- Top cover of an inspection robot's hull, against dust and splashes (IP54). 100 a year.
- Datum: hull centre, X forward, Y left, mm.
- Box walls below, 7.9 thick: outer faces x ±154, y 142 and −180.8; M3 threads 3 inside them, at y −178, −149, ±62 and 136 along the end walls, x ±45 and ±125 along the other two.
- Neck walls reach x ±236, outer faces y ±47, M4 threads mid-wall at x ±173 and ±217, and at (±240, ±12), (±275, ±12). Towers start at x ±281; wishbones swing beyond y ±34 from x ±244, widening to x ±231 by y ±86.
- Four payload mounts, up to 340 N each: feet 31 × 20 round (±161, ±114), long side along their two M4 from below, at (±155, ±122) and (±170, ±109).
- Four tube clamps: (0, −198), (0, 150), (±190, 0); two M4, 62 apart along X.
- Openings: buttons 22 and 16 at (0, 100), (0, 72); M12 sockets (±30, 93); aerials 6.35 at (±132, −163); gauge 35 × 8 at (0, 41), M3 screws at (±23, 41).
- M3 screws: controller (±28, 4 and −48), battery bracket (±28, −98).
- Radio receiver, 46 × 26, taped underneath at (−100, −38).

The lid has to seal a box and also reach well beyond it, because the clamps and payload mounts are centred outside the walls. One 3.42 mm plate of 6061-T6, milled on both sides and black anodised, does both.

The outline spreads into wings under the mounts and clamps. It narrows to y ±29 between the wishbones and stops 0.5 mm short of the towers.

A groove 1.6 wide and 1.35 deep runs 6.3 mm inside the walls' outer faces. It grips a 2 mm sponge cord, which the walls squeeze by a third. The wall screws sit 3 mm in, so they are outside the seal, as are all the clamp and mount holes. The clamp holes are 5.4 mm, for pressed-in M4 nuts.

Pockets 1.6 mm deep lighten the underside. The top has twelve slanted grooves, 0.8 mm deep; where they cross a pocket, 1.0 mm of plate is left. The four inner ones are short and start at (±39, ±108). Started at (±21, −90), the two on the right side would run 2.7 mm into the countersinks of the battery bracket's screws.

The model, in CadQuery:

```python
"""Lid."""

from math import atan2, cos, degrees, radians, sin, tan
import cadquery as cq

WHEELBASE = 570
AXLE_X = WHEELBASE / 2
SKIN = 3.42
WALL = 7.94
CHEEK = 12.7
CLEARANCE = {3: 3.4, 4: 4.5, 5: 5.5}
BOTH = (1, -1)
END_WALL_X, DOOR_Y, SIDE_Y = 150, -185, 142
OUTSIDE_X = END_WALL_X + WALL / 2
FOAM_GAP = 4.2
FRAME_Y = DOOR_Y + FOAM_GAP
CORD_GROOVE_W = 1.6
CORD_GROOVE_DEPTH = 1.35
LID_SCREW_IN, CORD_IN = 3, 6.3  # from the walls' outer faces: the screws stand outside the seal
POCKET_R = 8
LID_POCKET_DEPTH = 1.6
NECK_HALF = 47
NECK_WALL_Y = NECK_HALF - WALL / 2
GROOVE_DEPTH = 0.8
BUSH_FLANGE = 1
BRACE_PLAY = 0.2
LUG_OUT = 40
BRACE_U = LUG_OUT + BUSH_FLANGE + BRACE_PLAY
DECK_CORNER, ISOLATOR_BEARING, ISOLATOR_LEAN = (136, 84), 50, 45
ISOLATOR_H = 70
WEDGE_SCREW_SPAN = 20
WEDGE_SCREW_IN = 8
ISOLATOR_RUN = ISOLATOR_H * sin(radians(ISOLATOR_LEAN))
CLAMP_SCREW_SPAN = 62
CLAMPS = [(0, -198, 0), (0, 150, 180), (190, 0, 0), (-190, 0, 180)]  # x, y, turn
AERIAL_X = 132
AERIAL_Y = -163
POWER_BUTTON_Y, GAUGE_BUTTON_Y, SOCKET_X, SOCKET_Y = 100, 72, 30, 93
GAUGE_Y, GAUGE_W, GAUGE_H, GAUGE_SCREW_X = 41, 35, 8, 23
HOOP_SCREWS = [(s * 28, -98) for s in BOTH]
BOARD_Y = -22
BOARD_SCREWS = [(x * 28, y * 26) for x in BOTH for y in BOTH]


def mirrored(half):
    """Closes a list of corners (x, y, radius) about the Y axis."""
    return [*half, *[(-x, y, r) for x, y, r in reversed(half) if x]]


def flipped(corners, sx=-1, sy=1):
    return [(sx * x, sy * y, r) for x, y, r in corners]


def box(x0, y0, x1, y1, r):
    return [(x0, y0, r), (x1, y0, r), (x1, y1, r), (x0, y1, r)]


def corner_arcs(corners):
    """For each corner: where its arc starts, its middle, and where it ends."""
    arcs = []
    for before, here, after in zip([corners[-1], *corners], corners, [*corners[1:], corners[0]]):
        a, p, b = (cq.Vector(x, y) for x, y, _ in (before, here, after))
        r = here[2]
        back, on = (a - p).normalized(), (b - p).normalized()
        half = back.getAngle(on) / 2
        setback = r / tan(half)
        middle = p + (back + on).normalized() * (r / sin(half) - r)
        arcs.append([(v.x, v.y) for v in (p + back * setback, middle, p + on * setback)])
    return arcs


def sketch(*outlines, z=0):
    """Closed wires at a height from lists of corners (x, y, radius)."""
    wires = cq.Workplane("XY", origin=(0, 0, z))
    for corners in outlines:
        arcs = corner_arcs(corners)
        wires = wires.moveTo(*arcs[-1][2])
        for start, middle, end in arcs:
            wires = wires.lineTo(*start).threePointArc(middle, end)
        wires = wires.close()
    return wires


def countersink(size):
    """Hole diameter, countersink diameter and angle for an ISO 10642 screw."""
    return CLEARANCE[size], 2.24 * size + 0.1, 90


NECK_END_X = AXLE_X - BRACE_U - WALL / 2
CHEEK_U = (WALL + CHEEK) / 2
NECK_WALL_X = (NECK_END_X + END_WALL_X) / 2
END_WALL_HIGH = [-178, -149, -62, 62, 136]
LONG_WALL_HIGH = [-125, -45, 45, 125]
NECK_SCREWS = [-22, 22]
PLATE_HIGH = [-12, 12]


def wedge_places():
    """A frame for each payload mount, at the corner of the payload's plate above: X runs along the mount's foot, Y outward across it."""
    return [cq.Location((sx * DECK_CORNER[0], sy * DECK_CORNER[1], 0), (0, 0, 1),
                        degrees(atan2(sy * sin(radians(ISOLATOR_BEARING)), sx * cos(radians(ISOLATOR_BEARING)))) - 90)
            for sx in BOTH for sy in BOTH]


def wedge_screws(out):
    return [(at * cq.Location((s * WEDGE_SCREW_SPAN / 2, out, 0))).toTuple()[0][:2] for at in wedge_places() for s in BOTH]


def slanted_groove(x, y, run, width=12):
    return [(x, y, 1.7), (x + width, y, 1.7), (x + width + run, y + run, 1.7), (x + run, y + run, 1.7)]


LID_END = AXLE_X - WALL / 2 - 0.5
LID_OUTLINE = mirrored([(28, -226, 5), (110, -196, 5), (161, -196, 1), (161, -161, 3), (221, -62, 8), (237, -58, 3), (241, -29, 3), (LID_END, -29, 2),
                        (LID_END, 29, 2), (241, 29, 3), (237, 58, 3), (221, 62, 8), (170, 146, 3), (125, 146, 5), (28, 177, 5)])
LID_GROOVES = [flipped(groove, sx, sy) for sx in BOTH for sy in BOTH
               for groove in (slanted_groove(60, 74, 51), slanted_groove(33, 74, 51), slanted_groove(39, 108, 23))]  # the short ones keep clear of the battery bracket's screws
LID_POCKETS = [box(37, -68, 140, 68, POCKET_R), box(-140, -19, -37, 68, POCKET_R), box(-71, -68, -37, -25, POCKET_R), box(-20, -130, 20, 28, POCKET_R), box(-122, -168, 122, -136, POCKET_R),
               *[flipped(box(43, 74, 136, 128, POCKET_R), sx, sy) for sx in BOTH for sy in BOTH]]
GAUGE_WINDOW = box(-GAUGE_W / 2 - 0.3, GAUGE_Y - GAUGE_H / 2 - 0.3, GAUGE_W / 2 + 0.3, GAUGE_Y + GAUGE_H / 2 + 0.3, 1)
LID_PORTS = [(0, POWER_BUTTON_Y, 22.3), (0, GAUGE_BUTTON_Y, 16.2), *[(s * SOCKET_X, SOCKET_Y, 12.2) for s in BOTH],  # 22 and 16 mm buttons, GX12 sockets
             *[(s * AERIAL_X, AERIAL_Y, 6.6) for s in BOTH], *[(s * GAUGE_SCREW_X, GAUGE_Y, CLEARANCE[3]) for s in BOTH]]  # SMA sockets, gauge screws
CLINCH_HOLE = 5.4  # self-clinching nut M4
LID_SCREWS = {  # from above: size, places
    "box": (3, [*[(s * (OUTSIDE_X - LID_SCREW_IN), y) for s in BOTH for y in END_WALL_HIGH],
                *[(x, y) for x in LONG_WALL_HIGH for y in (SIDE_Y - LID_SCREW_IN, FRAME_Y + LID_SCREW_IN)]]),
    "necks": (4, [*[(s * NECK_WALL_X + x, t * NECK_WALL_Y) for s in BOTH for t in BOTH for x in NECK_SCREWS],
                  *[(s * x, y) for s in BOTH for x in (NECK_END_X, AXLE_X - CHEEK_U) for y in PLATE_HIGH]]),
    "board": (3, [(x, BOARD_Y + y) for x, y in BOARD_SCREWS]),
    "hoop": (3, HOOP_SCREWS),
}
CLAMP_HOLES = [(x + s * CLAMP_SCREW_SPAN / 2, y) for x, y, _ in CLAMPS for s in BOTH]
WEDGE_HOLES = wedge_screws(ISOLATOR_RUN - WEDGE_SCREW_IN)


def cord_line(out=0):
    """The middle of the lid's seal, or a line beside it."""
    inset = CORD_IN - out
    return box(inset - OUTSIDE_X, FRAME_Y + inset, OUTSIDE_X - inset, SIDE_Y - inset, 3.5 + out)


# The workplane lies on the lid's top face
lid = (
    sketch(LID_OUTLINE, z=SKIN).extrude(-SKIN)
    .cut(sketch(*LID_GROOVES, z=SKIN).extrude(-GROOVE_DEPTH))
    .cut(sketch(*LID_POCKETS).extrude(LID_POCKET_DEPTH))
    .cut(sketch(GAUGE_WINDOW).extrude(SKIN))
    .cut(sketch(cord_line(CORD_GROOVE_W / 2), cord_line(-CORD_GROOVE_W / 2)).extrude(CORD_GROOVE_DEPTH))
)
for x, y, d in LID_PORTS:
    lid = lid.pushPoints([(x, y)]).hole(d)
for size, points in LID_SCREWS.values():
    lid = lid.pushPoints(points).cskHole(*countersink(size))
lid = lid.pushPoints(CLAMP_HOLES).hole(CLINCH_HOLE)

# The payload mounts' screws enter from below; "YX" faces down and swaps x and y
lid = (
    lid.copyWorkplane(cq.Workplane("YX"))
    .pushPoints([(y, x) for x, y in WEDGE_HOLES])
    .cskHole(*countersink(4))
)

result = lid
```
